- Stops two batteries from shifting sideways in a vehicle's steel cradle; one piece on each side.
- Datum: cradle floor, at the middle of its length.
- The batteries stand end to end, 330 mm long together and 170 mm high, 13 kg each. Their joint is at the datum.
- The gap to the side wall is 5.5 mm up to 58 mm above the floor, and 7.5 mm from there up. The wall is 320 mm long.
- Sideways load: about 0.2 g on both batteries, or 51 N.
- The batteries are lowered in from above, and the piece must stay put when they come out.
- Production: 20 a year.

A soft strip takes up the batteries' tolerance and needs no adjustment. It is laser cut from 8 mm foam sheet, so the 7.5 mm gap squeezes it by 0.5 mm. That is enough to remove the play while the batteries still slide in from above.

At 280 mm it reaches 140 mm along each battery, so one piece steadies both. It is 40 mm high and sits 95 to 135 mm above the floor, in the wider gap and above the batteries' mid-height, where it resists tilting.

The sideways load gives 51 N/(280 × 40 mm²) = 4.6 kPa, which is light for foam. Glue on the wall side keeps it in place during a battery change. The corners have a 5 mm radius.

The model, in CadQuery:

```python
"""Battery packing, drawn lying flat: x runs along the batteries, y over its height, and z = 0 is the face glued to the wall.

The origin is the middle of that face, 115 mm above the cradle floor and at the middle of the cradle's length.
"""

import cadquery as cq

PACKING = (280, 40, 8)

result = (
    cq.Workplane("XY")
    .box(*PACKING, centered=(True, True, False))
    .edges("|Z")
    .fillet(5)
)
```
